- Moves a grinding fixture's cross slide 12.5 mm each way from centre when a hand knob turns the pinion.
- Datum: the pinion's axis with the slide centred, and the floor of the slide's pocket.
- Pinion: module 0.8, 17 teeth, 20° pressure angle, pitch radius 6.8 mm, tip diameter 15.2 mm. Its teeth lie 0.7 to 7.2 mm above the floor.
- Pocket: 52 mm long, 7.5 mm deep, with a flat lower wall 16.8 mm below the axis and 5 mm corner radii.
- Threads in the floor: four M3, 12.3 mm below the axis, at 7.5 and 15.5 mm each side of centre. Nothing may stand out of the pocket.
- Load: 3 N m on the knob, with the slide jammed.
- Oiled weekly; some grit gets in.
- Quantity: 1,000 a year.

At 3 N m the pinion pushes with 3,000 / 6.8 = 441 N. If one tooth takes it all at the tip, the bending stress at its 2 mm root is 441 × 1.8 / (6.3 × 1.985² / 6) = 192 MPa. 42CrMo4 bar carries that easily.

The body reaches 10 mm below the pitch line, so its back edge rests on the pocket's wall. The wall sets the mesh and takes the force that pushes the teeth apart. A length of 40 mm stays on the 42 mm of flat wall between the corner radii.

Fifteen tooth gaps reach 18 mm each side of centre. The pinion's teeth dip in as far as 12.5 + 4.7 = 17.2 mm.

At 7 mm thick the rack stays 0.5 mm inside the pocket. The screw heads sink 3.2 mm, in counterbores that leave 1.5 mm to the tooth roots and to the back edge. The blank is milled, and the teeth are cut last.

The model, in build123d:

```python
"""Rack. The origin is on its pitch line, 6.8 mm below the pinion's axis with the slide centred; z = 0 is the pocket's floor."""

from math import pi, radians, tan
from build123d import *

CLEAR = {3: 3.4, 4: 4.5, 5: 5.5, 6: 6.6, 8: 9}  # by thread size
COUNTERBORE = {3: 6, 5: 9.5, 6: 11, 8: 15}
MODULE = 0.8
PRESSURE_ANGLE = 20
RACK_L = 40
RACK_T = 7
RACK_H = 10
RACK_GAPS = 15
RACK_M = 3
RACK_SINK = 3.2
RACK_SCREWS = [(x, -5.5) for x in (-15.5, -7.5, 7.5, 15.5)]  # from its pitch line

gap = [(side * (pi * MODULE / 4 + y * tan(radians(PRESSURE_ANGLE))), y) for side, y in ((-1, -1.25 * MODULE), (1, -1.25 * MODULE), (1, MODULE), (-1, MODULE))]
with BuildPart() as rack:
    with BuildSketch():
        with Locations((0, MODULE)):
            Rectangle(RACK_L, RACK_H + MODULE, align=(Align.CENTER, Align.MAX))
        with GridLocations(pi * MODULE, 0, RACK_GAPS, 1):
            Polygon(*gap, align=None, mode=Mode.SUBTRACT)
    extrude(amount=RACK_T)
    with Locations(Pos(0, 0, RACK_T)), Locations(*RACK_SCREWS):
        CounterBoreHole(CLEAR[RACK_M] / 2, COUNTERBORE[RACK_M] / 2, RACK_SINK)

result = rack.part
```
